This housing holds together the gear of a robot's first joint: output bearing in front, gear in the middle, motor behind. Distances run back from its front face.

- Front: bolts up to a casting's nose with eight M5 × 20 screws on a 101 mm circle, through 9.5 mm, and a 4 mm dowel at radius 50. It must pass a 111 mm bore.
- Crossed roller bearing 60 × 90 × 13, which must stand 3.2 proud to centre the joint in the nose.
- Behind the bearing turns a 67 mm shoulder, as far as 13.3.
- Fixed gear ring, 85 across and 10 wide, front face at 35.8; twelve M4 × 20 screws on a 75 circle, from behind.
- Turning gear cup, 62.6 across, from 14.2 back.
- Motor case: 84.97 spigot, its shoulder at 61, with radial M3 threads at 55.2 back and at 45°, 135°, 225° and 300°.
- 200 N m peak torque; 200 needed a year.

Three bought or turned parts must share one axis, so all their seats are turned in one piece, from 6061 tube.

The bearing's seat is 89.99 mm, a light press, and only 9.8 deep, which leaves 3.2 of the 13 mm ring proud. Behind it an 84 mm recess gives the turning shoulder room. The chamber then narrows to 66 mm, 1.7 clear of the gear cup all round. That leaves a 12 mm wall, thick enough for the gear ring's M4 threads, 11.5 deep. At 200 N m each of the twelve screws holds 200 / (12 × 0.0375) = 444 N.

The rear skirt is bored to 85.02 and centres both gear ring and motor. It is 2.5 mm thick, and the M3 countersinks take 1.9 of that. Outside, the housing is 90 mm across; only the front 19.3 mm widen to 110, to hold the M5 threads and the dowel outside the bearing.

The model, in FreeCAD:

```python
"""Base gear housing. z = 0 is the joint's split, where fixed and turning parts meet; the front face lies at z = -10.2, and all the rest below it."""

import math
import FreeCAD as App
import Part
from FreeCAD import Vector

PITCH = {2.5: 0.45, 3: 0.5, 4: 0.7, 5: 0.8, 6: 1, 8: 1.25, 10: 1.5, 16: 2}
TAP_DRILL = {2.5: 2.05, 3: 2.5, 4: 3.3, 5: 4.2, 6: 5, 8: 6.8, 10: 8.5, 16: 14}
CLEARANCE = {2.5: 2.9, 3: 3.4, 4: 4.5, 5: 5.5, 6: 6.6, 8: 9, 10: 11}
SUNK_HEAD = 2.24  # ISO 10642 head, in thread diameters
lead_in = 0.5  # chamfer on bores, spigots and seats
race_fit, pin_fit = 0.01, 0.02  # interference of a bearing's ring, and of a pin in its reamed hole
cup_pilot = 1.5
clamp_gap = 0.2  # under a nose and under a hub, so that their screws clamp the rings of the roller bearing
spring_h = 1.2
CASE_SCREWS = (45, 135, 225, 300)  # uneven, so that the motor goes on one way only


class BaseJoint:
    """The sizes of a joint, and the heights that follow from them: z = 0 is the split, the motor lies below."""
    front_d, case_d = 110, 90
    case_z, race_z = -10, -7
    race = (60, 90, 13)
    flange = 3.5
    nose_screws = (8, 5, 20, 101)
    dowel, dowel_l = 4, 10
    cup = 24
    spline = (62.8, 85, 10)
    spline_screws, spline_screw, spline_screw_l, spline_circle = 12, 4, 20, 75
    chamber = 66
    rotor_seal = (25, 32, 4)
    ball = (25, 37, 7)

    race_back = race_z - race[2]
    flex_z = race_back - flange + cup_pilot
    spline_z = flex_z - cup
    spline_back = spline_z - spline[2]
    seal_z = spline_back - 1
    wall_z = spline_back - spline_screw - 0.5
    spring_z = seal_z - rotor_seal[2] - 1
    wall_back = spring_z - spring_h - ball[2]
    stator_z = wall_back - 1


def polar(r, angle, z=0):
    return Vector(r * math.cos(math.radians(angle)), r * math.sin(math.radians(angle)), z)


def spaced(count, start=0):
    return [start + 360 * k / count for k in range(count)]


def revolved(points):
    """The solid that a closed section in the XZ plane sweeps around Z."""
    face = Part.Face(Part.makePolygon(points + points[:1]))
    return face.revolve(Vector(0, 0, 0), Vector(0, 0, 1), 360)


def hole(at, along, d, depth, through=False, tap=0, thread=0, sink=0):
    """The cutter of a drilled hole; depth is that of its full diameter."""
    r, mouth = d / 2, (sink or tap or d) / 2
    side = [(mouth, -0.6)]
    if sink:
        side += [(mouth, 0), (r, mouth - r)]
    if tap:
        side += [(mouth, thread), (r, thread)]
    side += [(r, depth), (0, depth if through else depth + 0.6 * r)]
    cutter = revolved([Vector(x, 0, z) for x, z in [(0, -0.6), *side]])
    cutter.Placement = App.Placement(at, App.Rotation(Vector(0, 0, 1), along))
    return cutter


def tapped(at, along, size, thread):
    return hole(at, along, TAP_DRILL[size], thread + 3 * PITCH[size], tap=size, thread=thread)


def sunk(at, along, size, depth, below):
    return hole(at, along, CLEARANCE[size], depth, True, sink=SUNK_HEAD * size + 2 * below)


def outline(profile):
    """Corners of a turned section, from rows of diameter, z and, if it has one, the corner's chamfer."""
    corners, points = [Vector(p[0] / 2, 0, p[1]) for p in profile], []
    for k, (row, p) in enumerate(zip(profile, corners)):
        sides = (corners[k - 1], corners[(k + 1) % len(corners)])
        points += [p + (q - p).normalize() * row[2] for q in sides] if len(row) > 2 else [p]
    return points


def nose_points(j, z):
    count, _, _, circle = j.nose_screws
    return [polar(circle / 2, a, z) for a in spaced(count, 0.5 * 360 / count)]


def nose_dowel(j, z):
    return polar(j.nose_screws[3] / 2 - 0.5, 180, z)


def spline_points(j, z):
    return [polar(j.spline_circle / 2, a, z) for a in spaced(j.spline_screws)]


def case_screw_z(j):
    return (j.wall_z + j.wall_back) / 2


def gear_housing_profile(j):
    """It seats the roller bearing in front; behind, its skirt pilots the circular spline and the motor's case."""
    seat, ledge, skirt, top, room = j.race[1] - race_fit, j.race[1] - 6, j.spline[1] + 0.02, j.case_z - clamp_gap, j.race_back - j.flange - 1
    waist = [(j.front_d, room - 5, 0.5), (j.case_d, room - 5, 2)]
    return [(seat, top, lead_in), (j.front_d, top, 0.3), *waist, (j.case_d, j.stator_z, 0.3), (skirt, j.stator_z, lead_in), (skirt, j.spline_z), (j.chamber, j.spline_z),
            (j.chamber, room), (ledge, room), (ledge, j.race_back), (seat, j.race_back)]


def gear_housing_holes(j):
    up, down, top, (_, size, length, _) = Vector(0, 0, 1), Vector(0, 0, -1), j.case_z - clamp_gap, j.nose_screws
    return [*(tapped(at, down, size, length + j.case_z + 2) for at in nose_points(j, top)),
            hole(nose_dowel(j, top), down, j.dowel - pin_fit, j.dowel_l / 2 + 1.5),
            *(tapped(at, up, j.spline_screw, j.spline_screw_l - j.spline[2] + 1.5) for at in spline_points(j, j.spline_z)),
            *(sunk(polar(j.case_d / 2, a, case_screw_z(j)), polar(-1, a), 3, (j.case_d - j.spline[1]) / 2 + 0.3, 0.2) for a in CASE_SCREWS)]


j = BaseJoint
profile = gear_housing_profile(j)
holes = gear_housing_holes(j)

result = revolved(outline(profile)).cut(holes)
Part.show(result)
```
